A 21 kg inspection robot runs along this 3,350 mm ceiling rail in a dry room; 50 rails a year. Measured from the middle of the underside, its 46 mm wheels roll at height 22 mm, 17 to 31 mm out on both sides; side rollers stand 64.6 mm apart, and sprung rollers press up from below, standing 1.1 mm high as the robot is rolled on at the far end. Conductors and stops lie on web faces 11 mm out. Hangers up to 1,260 mm apart hold the top, at 100 mm, by M6 slot-8 nuts. ST4.8 screws hold end plates at heights 20 and 78 mm; stops on the left web, 88 and 3,100 mm from the far end, at heights 36 and 58 mm; a feed on the right web at 3,330 and 3,342 mm, height 47 mm; and a clip on the right flange at 3,206 mm, height 11 mm.

Wheels, nuts, conductors and end screws all need a constant section, so I extrude it in 6063-T6 and get them in one piece. The lower flange is a 64 mm wide box, which leaves the side rollers 0.3 mm each. Its track wall is 3.5 mm thick under the wheels; most other walls are 2.5 mm. The upper flange's lips end at 72 mm, 4 mm over the wheels.

The hollow web joins both flanges to the slotted rib. The second moment is about 1.4 million mm⁴, so 206 N in the middle of 1,260 mm bends it 0.1 mm. Two 4 mm ports run the full length at heights 20 and 78 mm, so the end screws need no drilling. The seven side holes are 3.8 mm pilots through one wall. The far end is bevelled underneath, 1.5 mm high over 8 mm, so that rollers standing 1.1 mm high ride in under it.

CAD program (CadQuery, mm):

```python
"""Rail. z runs from the far end; y is the height."""

import math

import cadquery as cq

SIDES = (-1, 1)
RAIL_PILOT = 3.8
RAIL_NEAR, RAIL_L = -460, 3350
RAIL_FAR = RAIL_NEAR + RAIL_L
RAIL_W, RAIL_H, TRACK_Z, LIP_Z = 64, 80, 22, 72
WEB_W, RIB_Z, RAIL_WALL, TRACK_WALL = 22, 100, 2.5, 3.5  # hollow web and top rib
SLOT_OPEN, SLOT_LIP, SLOT_W, SLOT_DEEP = 8.2, 4.5, 16, 12.2  # profile slot 8
PORT_Z, PORT_D = (20, 78), 4  # screw ports for ST4.8
BUFFER_H = 20
STOP_BLOCK, STOP_SCREW_Z = (30, 36, 18), 11
RAIL_LEAD_IN = (1.5, 8)  # under the far end, where the robot is rolled on
STRIP_Z = (40, 54)
CHANNEL_Z = sum(STRIP_Z) / 2
FEED_SCREWS = (8, 20)
DROP_Y = -320
CLIP_AT = (DROP_Y + 15, TRACK_Z / 2)
CLIP_SCREW = 11
COVER_L = 466
NOSE_L = 35
CHEEK_L = 320
STRIKER_T = 5
STRIKER_Y = CHEEK_L / 2 + STRIKER_T
TRAVEL_NEAR = -10  # the nose stops 24 short of the hanging leads
TRAVEL_FAR = RAIL_FAR - COVER_L / 2 - NOSE_L - 20


def hollow(width, low, high, xs=(0,)):
    """Rounded voids along the whole rail, between two heights."""
    return (
        cq.Workplane("XY")
        .pushPoints([(x, (low + high) / 2) for x in xs])
        .rect(width, high - low)
        .extrude(RAIL_L)
        .edges("|Z")
        .fillet(1)
    )


def rail_profile():
    half, web, void, floor = RAIL_W / 2, WEB_W / 2, WEB_W / 2 - RAIL_WALL, RIB_Z - SLOT_DEEP
    right = [(half, 0), (half, TRACK_Z), (web, TRACK_Z), (web, RAIL_H - TRACK_WALL), (half - RAIL_WALL, RAIL_H - TRACK_WALL), (half - RAIL_WALL, LIP_Z), (half, LIP_Z),
             (half, RAIL_H), (web, RAIL_H), (web, RIB_Z), (SLOT_OPEN / 2, RIB_Z), (SLOT_OPEN / 2, RIB_Z - SLOT_LIP), (SLOT_W / 2, RIB_Z - SLOT_LIP), (SLOT_W / 2, floor)]
    profile = (
        cq.Workplane("XY")
        .polyline(right + [(-x, z) for x, z in right[::-1]])
        .close()
        .extrude(RAIL_L)
        .edges("|Z")
        .fillet(0.5)
    )
    profile = profile.cut(
        hollow(half - web - RAIL_WALL, RAIL_WALL, TRACK_Z - TRACK_WALL, [side * (half + web - RAIL_WALL) / 2 for side in SIDES])
    )
    for low, high in ((RAIL_WALL, PORT_Z[0] - 1.5), (PORT_Z[0] + 1.5, PORT_Z[1] - 1.5), (PORT_Z[1] + 1.5, floor - RAIL_WALL)):
        profile = profile.cut(hollow(2 * void, low, high))
    ports = cq.Workplane("XY").pushPoints([(0, z) for z in PORT_Z])
    profile = profile.union(ports.circle(PORT_D / 2 + RAIL_WALL - 0.5).extrude(RAIL_L))
    ports = cq.Workplane("XY").pushPoints([(0, z) for z in PORT_Z])
    return profile.cut(ports.circle(PORT_D / 2).extrude(RAIL_L))


STOP_Y = {way: travel + way * (STRIKER_Y + BUFFER_H + STOP_BLOCK[0] / 2) for way, travel in zip(SIDES, (TRAVEL_NEAR, TRAVEL_FAR))}
RAIL_HOLES = ([(-WEB_W / 2, CHANNEL_Z + side * STOP_SCREW_Z, RAIL_FAR - y) for y in STOP_Y.values() for side in SIDES]
              + [(WEB_W / 2, CHANNEL_Z, RAIL_L - back) for back in FEED_SCREWS] + [(RAIL_W / 2, CLIP_AT[1], RAIL_FAR - CLIP_AT[0] + CLIP_SCREW)])

rise, run = RAIL_LEAD_IN
rail = rail_profile().cut(
    cq.Workplane("YZ").polyline([(0, 0), (rise, 0), (0, run)]).close().extrude(RAIL_W, both=True)
)
for at in RAIL_HOLES:
    rail = rail.cut(
        cq.Workplane("YZ", origin=at).circle(RAIL_PILOT / 2).extrude(-math.copysign(2 * RAIL_WALL, at[0]))
    )

result = rail
```
